Between the top of a robot's battery and the aluminium strap that holds it down is a gap of 2 mm, which may come out 0.5 mm larger or smaller. This part fills it, so that the 2.1 kg battery neither lifts nor rattles as the robot walks. The strap is 31.75 mm wide and 1.5 mm thick and crosses the middle of the battery along its 76 mm side; its underside is flat over that length. The battery's socket begins 31.7 mm to one side of the strap's centre line and must stay free. The robot works in dry rooms, and 30 of these are needed each year.

A gap that varies by half a millimetre either way calls for something soft and thicker than the gap. Foam 3 mm thick is squeezed by 1 mm in the nominal gap. At 2.5 mm it is still squeezed by 0.5, and at 1.5 mm by half its thickness, so it always presses. Solid rubber squeezed that far would push hard enough to bow a 1.5 mm strap.

The pad is 60 × 30 mm. It stays just inside the strap's width, where nothing catches its edge, and well clear of the socket. If the battery tries to rise with its full weight, 21 N on 1,800 mm² is about 0.01 MPa.

It is cut from sheet, with 2 mm corner radii so that the corners do not peel. Glue holds it to the strap, and the two come off together.

The part in CadQuery (millimetres):

```python
"""Battery pad. Takes up the strap's and the pack's tolerances."""

import cadquery as cq

BATTERY_PAD_T = 3

result = (
    cq.Workplane("XY")
    .rect(60, 30)
    .extrude(BATTERY_PAD_T)
    .edges("|Z")
    .fillet(2)
)
```
